Inboard side plate of the left track frame on a field carrier. A matching plate stands 178 mm outboard. Datum: rear idler axle, as (rearward, up).

- Rear axle housing, 140 mm outside, welded in at (0, 0).
- 40 mm pins: bogies at (−680, −30) and (−1300, −30), idler link at (−1875, 145), its cylinder at (−1430, 30).
- Two 150 mm square box beams pass through and are welded, at (−1450, 160) and (−900, 160). Their corners are cut back for welds.
- A cylinder coupling bolts on with two M16 at (−1037, 160 ± 48).
- A folded 10 mm lid is welded on the upper edge, from (−1825, 205) over (−1670, 250) and (−200, 250) to (35, 120).
- Bogies carry 140 mm axle housings 155 mm either side of their pin and 95 mm below it. They must stop after rocking 4°.
- Loads, shared by both plates: 139 kN down from the rear beam, about 80 kN up from the front one, 97 kN from the cylinder.
- Mud and stones. 50 a year.

Everything in the track frame hangs on this plate, so positions matter more than shape. One laser cut in 16 mm S355 places the housing and both beam openings together; a jig sets the beams, and the pin holes are drilled in line with the other plate's after welding.

The lower edge is the bogies' stop. At 4° the top of an axle housing rises to 44 mm below the datum, and the edge lies exactly there. That would cut into the bogies' pin holes, so the plate dips locally under each pin and leaves 30 mm of steel below the hole.

The beam openings follow the welded box, cut corners included, with 1.5 mm all round. A box welded from 16 and 25 mm plate comes out a millimetre or more off size, and would jam in the 0.15 mm that does for the turned axle housing. The jig centres the beams in their openings for welding, and the fillet welds' legs grow by the gap. The plate takes about 70 kN of the rear beam's load.

The rear housing sits in a closed hole, not an open slot, so the ring of steel round it stays whole under belt pull. Two tapped holes take the coupling directly.

The part in CadQuery (millimetres):

```python
"""Left inner spine. x runs outboard from its inboard face, y rearward, and z up from the ground; the brief's datum, the rear idler axle, lies at y = 1180, z = 360."""

import math
import cadquery as cq


def both_sides(half):
    """A symmetric outline from its half with u > 0."""
    return [*half, *((-u, *rest) for u, *rest in reversed(half))]


T10 = 9.53
T16 = 15.88
T25 = 25.4
BEND_RADIUS = 1.5  # inside, times the thickness
WELD_PLAY = 0.3  # round a tube or boss that is welded into a cut hole
SIDE = "YZ"
SIDES = {1: "left", -1: "right"}
PIN_D = 40
PIN_HOLE = PIN_D  # drilled in line after welding
CARCASS = 35
TREAD_H = 55
RUN_Z = CARCASS + TREAD_H
IDLER_D = 540
ROLLER_D = 290
REAR_IDLER = (1180, RUN_Z + IDLER_D / 2)
ROLLER_Z, ROLLER_PITCH, BOGIE_YS, BOGIE_RISE, BOGIE_ROCK = RUN_Z + ROLLER_D / 2, 310, (-120, 500), 95, 4
HOUSING_D = 140
SPINE_TOP = 610
SPINE_FOOT = round(ROLLER_Z + HOUSING_D / 2 + ROLLER_PITCH / 2 * math.sin(math.radians(BOGIE_ROCK)) + BOGIE_RISE * (1 - math.cos(math.radians(BOGIE_ROCK))), 1)  # the bogies stop on this edge
BOGIE_PIVOTS = [(y, ROLLER_Z + BOGIE_RISE) for y in BOGIE_YS]
TENSION_PIVOT = (-695, 505)
TENSION_BASE = (-250, 390)
NOSE_R = 48
TAIL_R = 95
SPINE_LID = [(-645, 565), (-490, SPINE_TOP), (980, SPINE_TOP), (1215, 480)]  # underside of the folded lid, T10 thick, which the plate's upper edge follows
SPINE_OUTLINE = [(TENSION_PIVOT[0] - NOSE_R, TENSION_PIVOT[1] - NOSE_R, 40), (-620, TENSION_PIVOT[1] - NOSE_R, 40), (-540, SPINE_FOOT, 20),
                 *(c for y, z in BOGIE_PIVOTS for c in ((y - 60, SPINE_FOOT), (y - 35, z - 50, 15), (y + 35, z - 50, 15), (y + 60, SPINE_FOOT))),
                 (960, SPINE_FOOT, 100), (1110, REAR_IDLER[1] - TAIL_R, 60), (REAR_IDLER[0] + TAIL_R, REAR_IDLER[1] - TAIL_R, 85), (REAR_IDLER[0] + TAIL_R, 440, 50),
                 SPINE_LID[3], *((*p, BEND_RADIUS * T10) for p in SPINE_LID[2:0:-1]), SPINE_LID[0], (TENSION_PIVOT[0] - NOSE_R, 548, 40)]
BEAM = 150
BEAM_Z = 520
BEAM_FLANGE_W = 128
BEAM_WEB_H = BEAM - 2 * T25
BEAM_PLAY = 1.5  # all round a beam, whose welded box comes out a millimetre or more off size; a jig centres it
SLEEVE_PAIRS, SLEEVE_PITCH = (-175, 375), 190
BEAM_YS = {s: tuple(y - s * SLEEVE_PITCH / 2 for y in SLEEVE_PAIRS) for s in SIDES}  # left and right beams pass each other
GAUGE_RAM_Y = {1: 143, -1: 57}
GAUGE_ROD_BOLTS = [(0, -48), (0, 48)]


def outline(plane, corners):
    """A closed wire from its corners, with their roundings."""
    points = [cq.Vector(c[0], c[1]) for c in corners]
    wire = cq.Workplane(plane)
    for k, corner in enumerate(corners):
        p, size = points[k], corner[2] if len(corner) > 2 else 0
        back, on = (points[k - 1] - p).normalized(), (points[(k + 1) % len(points)] - p).normalized()
        half = back.getAngle(on) / 2
        reach = size / math.tan(half)
        first, last = p + back * reach, p + on * reach
        wire = wire.lineTo(first.x, first.y) if k else wire.moveTo(first.x, first.y)
        if size:
            middle = p + (back + on).normalized() * (size / math.sin(half) - size)
            wire = wire.threePointArc((middle.x, middle.y), (last.x, last.y))
    return wire.close()


def beam_section(play, y=0, z=0):
    """The outline of a gauge beam and of the welds in its corners."""
    half, flange, web = BEAM / 2 + play, BEAM_FLANGE_W / 2 + play, BEAM_WEB_H / 2 + play
    quarter = [(half, web), (flange, web + half - flange), (flange, half)]
    return [(y + u, z + v) for u, v in both_sides([*((u, -v) for u, v in reversed(quarter)), *quarter])]


def spine_blank():
    return (
        outline(SIDE, SPINE_OUTLINE).extrude(T16)
        .pushPoints([*BOGIE_PIVOTS, TENSION_PIVOT, TENSION_BASE]).circle(PIN_HOLE / 2).cutBlind(T16)
        .pushPoints([REAR_IDLER]).circle((HOUSING_D + WELD_PLAY) / 2).cutBlind(T16)
    )


side = 1

part = spine_blank()
for y in BEAM_YS[side]:
    part = part.cut(cq.Workplane(SIDE).polyline(beam_section(BEAM_PLAY, y, BEAM_Z)).close().extrude(T16))
part = part.cut(
    cq.Workplane(SIDE)
    .pushPoints([(GAUGE_RAM_Y[side] + dy, BEAM_Z + dz) for dy, dz in GAUGE_ROD_BOLTS])
    .circle(16 / 2)
    .extrude(T16)
)

result = part
```
